Between a robot's welded hollow column and its size 35 profile rails something must give the rails a true seat. Each rail is 34 mm wide, takes M8 screws at 80 mm pitch, and has its middle in line with the column's side face, where the corner is rounded by 20 mm; two of these pieces, end to end, carry a rail of 2,680 mm. A guide block pulls on the rail with 5.4 kN in a quick stop and about 22 kN in a rare crash. A light sheet guide, 2,880 mm long, is also held on the outer side by M5 screws, 9 mm in front of the column. We need 400 a year.

A hollow section is neither flat nor straight enough for a profile rail, so a 70 mm wide bar is welded on and machined afterwards. It reaches 45 mm inward from the rail's middle, onto the column's flat, and 25 mm outward past the rounded corner. A fillet weld runs along its inner edge, and a flare weld along the gap at the rounded corner. The flare weld must not be left out: the rail's middle hangs 20 mm beyond the flat, and a pull there would peel off a bar held by its inner edge alone. Lying about 10 mm inward of the rail's middle, it takes 22 x 45 / 35 = 28 kN in a crash. With a throat of 5 mm, and the pull spread over 100 mm of its length, that is 57 MPa, where a weld on S235 bears about 200.

The seat lies 20 mm from the column. Beside it a 4 mm shoulder, 17 mm from the rail's middle, gives the rail a straight edge to lie against. Seat, shoulder and threads are cut after welding, so weld distortion is milled away.

S235 flat bar welds easily and is simply sawn to 1,440 mm. That length holds 18 threads at 80 mm, with 40 mm left at each end, so the pitch carries on across the joint. Four M5 threads in the 20 mm outer side take the sheet guide.

The part in CadQuery (millimetres):

```python
"""Rail strip. Seat and shoulder for a size 35 profile rail."""

import cadquery as cq

PITCH = {3: 0.5, 4: 0.7, 5: 0.8, 6: 1, 8: 1.25, 10: 1.5, 12: 1.75, 16: 2}
TAP_DRILL = {3: 2.5, 4: 3.3, 5: 4.2, 6: 5, 8: 6.8, 10: 8.5, 12: 10.2, 16: 14}
POINT = 0.3  # a 118 degree drill's point, in diameters
RAIL_W = 34
RAIL_PITCH = 80
STRIP_IN = 45
STRIP_OUT = 25
STRIP_T = 24
STRIP_SEAT = 20
STRIP_HOLES = 18
STRIP_L = STRIP_HOLES * RAIL_PITCH
GUIDE_SCREW_PITCH = 400
GUIDE_SCREW_Y = -9


def drill_depth(thread, depth):
    return depth + 3 * PITCH[thread]


def tapped(places, thread, depth):
    """Blind threads, drilled three pitches deeper."""
    r, core, deep = thread / 2, TAP_DRILL[thread] / 2, drill_depth(thread, depth)
    thread_hole = (
        cq.Workplane("XZ")
        .polyline([(0, 0), (r, 0), (r, -depth), (core, -depth), (core, -deep), (0, -deep - 2 * POINT * core)])
        .close()
        .revolve(360, (0, 0, 0), (0, 1, 0))
        .val()
    )
    return places.eachpoint(lambda loc: thread_hole.moved(loc), useLocalCoordinates=True)


STRIP_THREADS = cq.Workplane("XZ", origin=(0, -STRIP_SEAT, 0))
STRIP_SIDE_THREADS = cq.Workplane("YZ", origin=(STRIP_OUT, GUIDE_SCREW_Y, 0)).rarray(1, GUIDE_SCREW_PITCH, 1, 4)

section = [
    (-STRIP_IN, 0),
    (STRIP_OUT, 0),
    (STRIP_OUT, -STRIP_SEAT),
    (-RAIL_W / 2, -STRIP_SEAT),
    (-RAIL_W / 2, -STRIP_T),
    (-STRIP_IN, -STRIP_T),
]

strip = (
    cq.Workplane("XY")
    .polyline(section)
    .close()
    .extrude(STRIP_L / 2, both=True)
    .copyWorkplane(STRIP_THREADS)
    .rarray(1, RAIL_PITCH, 1, STRIP_HOLES)
    .hole(8)
    .cut(tapped(STRIP_SIDE_THREADS, 5, 10))
)

result = strip
```
